Round the nose of a robotic mower's plastic shell goes a band that takes scrapes and leads a dock's tongue, 125 mm wide and 22 mm high, centred 132 mm above the ground, to contacts 24 mm behind the foremost point. The shell's outside, from the tip, follows radii of 400 mm for 17 degrees, 250 for 20, 140 for 46 and is then nearly straight, leaning in 1.3 degrees upward; it has a window 149 × 34 mm for the tongue, 7.2 mm holes 86 mm out at 132 high for 3.5 mm screws from inside (their washers lie on ribs of the shell, 17.5 mm behind the tip), 4.7 mm holes for pads' pegs 146, 176 and 206 out at 110 high, and 6 mm holes for side trims 200 and 266 mm behind the tip, at 140 and 149 high. It lives outdoors, and 40,000 are made a year.

Scrapes and sun suggest a separate piece in through-coloured ASA, which can be replaced without the shell. It follows the shell's curve with 0.15 mm of play and is 2.15 mm thick, since the shell backs it nearly everywhere.

In the middle it rises to a bezel round the slot. A solid bezel would be about 4 mm thick below the slot and 5 mm above it, twice the rest of the band: its face would sink, and as cooling time grows with the square of the thickness, it would take up to five times as long to cool. So pockets from behind, 1.6 to 2.6 mm deep, bring its face to 2.3 mm. Ribs about 1.2 mm thick stand in them and rest on the shell: five below the slot, and one through each screw boss. They stop short of the slot's tube, where the shell's window begins. The tube and the bosses run through to the face, and the bosses' holes end about 2 mm behind it, so that no thick spot is left there. The slot is a short tube with 2.5 mm walls that passes through the shell's window and ends just ahead of the contacts. At its mouth it is 27.5 mm high and 137 to 143 mm wide, so the tongue has about 3 mm above, 2 mm below and 6 mm to each side.

Two bosses, 6.6 mm across, go through the shell and take the screws from behind, so no head shows. The tails reach far enough back to lie under the side trims, whose bosses pass through holes in them and hold them down. The pads' pegs have their own holes. The band is moulded facing forward, with slides only for the holes in the tails.

The part in CadQuery (millimetres):

```python
"""Nose band. The dark band round the nose, with the slot for the dock and its raised bezel.

The nose points to -x: the shell's tip is at x = -528, and the bezel's face, the foremost point, at x = -531.2. The middle is y = 0, the ground z = 0.
"""

import math
import cadquery as cq

ROOT_R = 0.8
PILOT = 2.8


def tan(degrees):
    return math.tan(math.radians(degrees))


def front(points, x0, x1, r=0, inset=0, draft=0):
    """An outline in y and z, extruded from x0 to x1; it narrows by draft on the way."""
    outline = cq.Workplane("YZ", origin=(x0, 0, 0)).polyline(points).close()
    if r:
        outline = outline.offset2D(-r).offset2D(r - inset)
    return outline.extrude(x1 - x0, taper=draft)


HEM_Z = 70
SKIRT_DRAFT = 1.3
SHELL_WALL = 3.2
NOSE_X, SKIRT = -528, [(400, 17), (250, 20), (140, 46), (400, 6), (112, 0)]  # radius and angle of each arc, then the straight side


def skirt_line(z, inset):
    """The skirt's outline at z, closed straight across behind the band."""
    inset += (z - HEM_Z) * tan(SKIRT_DRAFT)
    point, turned, runs = cq.Vector(NOSE_X + inset, 0, z), 0, []
    for size, degrees in SKIRT:
        if degrees:
            angles = [math.radians(turned + degrees * k / 2) for k in range(3)]
            arms = [cq.Vector(-math.cos(a), math.sin(a), 0) * (size - inset) for a in angles]
            runs.append([point - arms[0] + arm for arm in arms])
        else:
            a = math.radians(turned)
            runs.append([point, point + cq.Vector(math.sin(a), math.cos(a), 0) * size])
        point, turned = runs[-1][-1], turned + degrees
    left = [[cq.Vector(p.x, -p.y, z) for p in run[::-1]] for run in runs[::-1]]
    runs = [*left[:-1], [left[-1][0], runs[0][0], runs[0][-1]], *runs[1:], [runs[-1][-1], left[0][0]]]
    return cq.Wire.assembleEdges(
        [cq.Edge.makeThreePointArc(*run) if len(run) == 3 else cq.Edge.makeLine(*run) for run in runs]
    )


def skirt(inset):
    """All that lies within the skirt, inset from its outer face."""
    return cq.Workplane(obj=cq.Solid.makeLoft([skirt_line(z, inset) for z in (30, 330)], True))


def skirt_x(y, z, inset):
    """Where the front of the skirt lies at y and z, within its foremost arc."""
    r = SKIRT[0][0]
    return NOSE_X + r - math.sqrt((r - inset - (z - HEM_Z) * tan(SKIRT_DRAFT)) ** 2 - y**2)


BAND = [(-560, 129), (-430, 129), (-236, 161), (-243, 146), (-376, 128), (-398, 90), (-560, 90)]
BAND_BROW, BAND_CHIN = [(150, 120), (148, 129), (128, 140), (110, 162)], [(120, 80), (100, 97)]
BAND_THICK = 2.3
BAND_GAP = 0.15
NOSE_SLOT, NOSE_SLOT_DEPTH = [(-71, 146), (71, 146), (68, 119), (-68, 119)], 18  # the dock's tongue enters here
NOSE_BEZEL, BEZEL_X, BEZEL_R = [(-100, 156), (100, 156), (94, 104), (-94, 104)], -531.2, 400
BEZEL_RIB, BEZEL_RIBS = 1.3, (-50, -25, 0, 25, 50)  # ribs behind the bezel: their thickness at the root, and y of those below the slot
NOSE_SCREW, RUB_PEGS, RUB_PEG_Z = (86, 132), (146, 176, 206), 110
TRIM_SCREWS = [(-328, 139.8), (-262, 149.3)]
TRIM_Y = 260


def nose_seat():
    """Where the washers of the band's screws lie, on two ribs inside the shell."""
    return skirt_x(NOSE_SCREW[0] + 6, NOSE_SCREW[1], SHELL_WALL) + 2


def band_face():
    """What the band covers of the skirt."""
    brow, chin = (front([*line, *((-y, z) for y, z in line[::-1])], -560, -470) for line in (BAND_BROW, BAND_CHIN))
    return (
        cq.Workplane("XZ", origin=(0, 300, 0))
        .polyline(BAND)
        .close()
        .extrude(600)
        .edges(cq.selectors.NearestToPointSelector((-430, 0, 129)))
        .fillet(150)
        .edges(cq.selectors.NearestToPointSelector((-398, 0, 90)))
        .fillet(18)
        .union(brow)
        .cut(chin)
    )


def behind_bezel(depth):
    """All that lies at least so deep behind the bezel's curved face."""
    return cq.Workplane("XY", origin=(BEZEL_X + BEZEL_R, 0, HEM_Z)).circle(BEZEL_R - depth).extrude(170 - HEM_Z)


def bezel_pockets():
    """They leave the bezel's face and edge about as thick as the band, and ribs that rest on the shell: some below the slot, and one through each screw boss."""
    z, half = NOSE_SCREW[1], BEZEL_RIB / 2
    strips = [(y - half, y + half, 100, 114.5) for y in BEZEL_RIBS] + [(76, 100, z - half, z + half), (-100, -76, z - half, z + half)]
    pockets = front(NOSE_BEZEL, -510, -545, 16, BAND_THICK - 1.5, 12).intersect(behind_bezel(BAND_THICK))
    for y0, y1, z0, z1 in strips:
        pockets = pockets.cut(front([(y0, z0), (y1, z0), (y1, z1), (y0, z1)], -530, -505, draft=0.5))
    return pockets


def below_bezel_face(edge):
    """Whether both ends of the edge lie clearly behind the bezel's curved face."""
    return all(math.hypot(p.x - BEZEL_X - BEZEL_R, p.y) < BEZEL_R - 1 for p in (edge.startPoint(), edge.endPoint()))


y, z = NOSE_SCREW

# the band and its raised bezel, rounded where they meet
band = (
    skirt(-BAND_THICK)
    .intersect(band_face())
    .union(front(NOSE_BEZEL, -510, -545, 16, -1.5, 12).intersect(behind_bezel(0)))
)
band = (
    band.edges(cq.selectors.BoxSelector((-540, -105, 100), (-505, 105, 160), boundingbox=True))
    .filter(below_bezel_face)
    .fillet(ROOT_R)
)
band = band.cut(skirt(-BAND_GAP)).cut(bezel_pockets())

# the slot's tube
tube = front(NOSE_SLOT, -540, skirt_x(0, z, NOSE_SLOT_DEPTH), 9, -3, 1.5).intersect(behind_bezel(1))
band = band.union(tube)
band = band.edges(
    cq.selectors.BoxSelector((-540, -75, 115), (-515, 75, 150), boundingbox=True)
).fillet(ROOT_R)  # the foot of the slot's tube

# the screw bosses
boss = cq.Workplane(
    obj=cq.Solid.makeCone(3.3, 3.3 + 20 * tan(0.5), 20, cq.Vector(nose_seat() - 0.2, y, z), cq.Vector(-1, 0, 0))
).intersect(behind_bezel(1))
band = band.union(boss).union(boss.mirror("XZ"))

# the slot and the holes
band = band.cut(front(NOSE_SLOT, -540, -495, 9, -0.5, 1.5))
pilots = (
    cq.Workplane("YZ", origin=(nose_seat(), 0, 0))
    .pushPoints([(-y, z), (y, z)])
    .circle(PILOT / 2)
    .extrude(-9.3)
)
peg_holes = (
    cq.Workplane("YZ", origin=(-560, 0, 0))
    .pushPoints([(side * peg, RUB_PEG_Z) for peg in RUB_PEGS for side in (1, -1)])
    .circle(4.7 / 2)
    .extrude(120)
)
trim_holes = cq.Workplane("XZ", origin=(0, TRIM_Y, 0)).pushPoints(TRIM_SCREWS).circle(3).extrude(2 * TRIM_Y)
band = band.cut(pilots).cut(peg_holes).cut(trim_holes)

result = band
```
